A rubber lip seal needs a hard track to run on at each end of a grinding spindle. Provide it as a separate ring, so that the shaft itself never wears.

The ring slips over a 29.985 mm shaft. Its inner end bears on a bearing's inner ring, whose bore has a 1 mm chamfer. Its outer end, 10.5 mm away, takes the hub of a clamp ring, 36 mm outside and 30 mm in the bore, which presses with up to 10 kN. The bought seal suits a 36 mm track and lies between 1.5 and 8.5 mm from the bearing. It is fitted back first.

Surface speed is about 7 m/s, with fine grit in the coolant. The bearings may measure up to 0.5 mm short as a stack, and the clamp ring must still end up in the same place. We need 400 a year.

Grit held under the lip would score plain steel, so the running surface is ceramic. The body is a 42CrMo4 ring, turned, hardened and ground to 35.7 mm. A ceramic coat 0.15 mm thick brings it up to the seal's 36 mm.

The bore is 30 mm, a close slip over the shaft. The ring also carries the clamp load. Between its own 0.3 mm outer chamfer and the bearing's chamfer, it bears on about 163 mm², so 10 kN gives 61 MPa. As the seal goes on back first, those small chamfers are enough and no long lead-in is needed.

Nominal length is 10.5 mm. Each ring starts with 0.5 mm of stock and is ground to suit the measured bearings, which keeps the clamp ring in its place.

CAD program (OpenSCAD, mm):

```openscad
// Seal journal.

$fn = 96;

BORE = 30;
SEAL_BORE = 36;
SEAL_EDGE = 0.3;
CERAMIC = 0.15;  // coat that brings the journals to the seals' size
CAP_T = 12;
GAP = 0.5;
CAP_SPIGOT = 6;
HUB_L = 8;
JOURNAL_D = SEAL_BORE - 2 * CERAMIC;
JOURNAL_L = GAP + CAP_T + CAP_SPIGOT - HUB_L;

// Plain ring with all four edges chamfered.
module ring(d, bore, length, edge) {
    rotate_extrude()
        polygon([
            // outside
            [d / 2 - edge, 0],
            [d / 2, edge],
            [d / 2, length - edge],
            [d / 2 - edge, length],
            // inside
            [bore / 2 + edge, length],
            [bore / 2, length - edge],
            [bore / 2, edge],
            [bore / 2 + edge, 0]
        ]);
}

ring(JOURNAL_D, BORE, JOURNAL_L, SEAL_EDGE);  // the seal goes on back first, and so needs no long lead-in
```
